- Shows a crew on the ground whether a sealed transformer is full of oil. It rides on a float's rod inside a glass dome: in sight when full, out of sight when low.
- Datum: the gauge body's top face, where the flag lands when the oil is low.
- The dome is 28 mm inside, with its ceiling at 48.4 mm. An opaque ring hides everything below 12 mm.
- The rod is 5 mm aluminium. Its shoulder stands at 30.8 mm when full. Above it are a 2 mm neck and 6 mm of M4 thread.
- The float displaces 44 cm³ of oil at 0.87 g/cm³, so it lifts 38 g. Float and rod weigh 15 g. Keep the flag under 12 g, so that the float rises firmly.
- The flag must not rub on the glass.
- Oil and vapour to 100 °C, strong sun.
- 300 a year.

Weight decides the material. The flag is a disc of 3.5 cm³, which is 9.5 g in aluminium. In brass it would be 30 g, and with 15 g of float and rod that is more than the 38 g of lift, so the float would sink.

I want it as wide as the dome allows, to be seen from the ground. At 24 mm it keeps 2 mm from the glass all round, and being round it looks the same from every side.

It is 8 mm high. When the oil is low it lies between 0 and 8 mm, wholly behind the ring that hides the first 12 mm. When full it stands from 30.8 to 38.8 mm, in clear view and nearly 10 mm under the ceiling.

The M4 hole runs right through. The flag screws down on the rod's shoulder, and its top ends flush with the rod.

It is turned from 6061 bar and painted red, with the thread masked.

The model, in OpenSCAD:

```openscad
// Level flag, where it stands when the transformer is full.
// Heights count from the underside of the gauge body's hexagon, 27.2 below the body's top face.

$fn = 96;

FLOAT_ROD = [[4, -4, 3], [2.9, 3, 5], [5, 5, 58], [2.9, 58, 60], [4, 60, 66]];  // M4 for the float and the flag
LEVEL_FLAG = [24, 58, 66];

bore = FLOAT_ROD[len(FLOAT_ROD) - 1][0];
low = 0.5;
high = 0.5;
eps = 0.01;

// A turned disc, given as [diameter, start, end], with its rims chamfered.
module turned(step, low, high) {
    r = step[0] / 2;
    start = step[1];
    end = step[2];
    rotate_extrude()
        polygon([
            [0, start],
            [r - low, start],
            [r, start + low],
            [r, end - high],
            [r - high, end],
            [0, end]
        ]);
}

difference() {
    turned(LEVEL_FLAG, low, high);
    translate([0, 0, LEVEL_FLAG[1] - eps])
        cylinder(d = bore, h = LEVEL_FLAG[2] - LEVEL_FLAG[1] + 2 * eps);
}
```
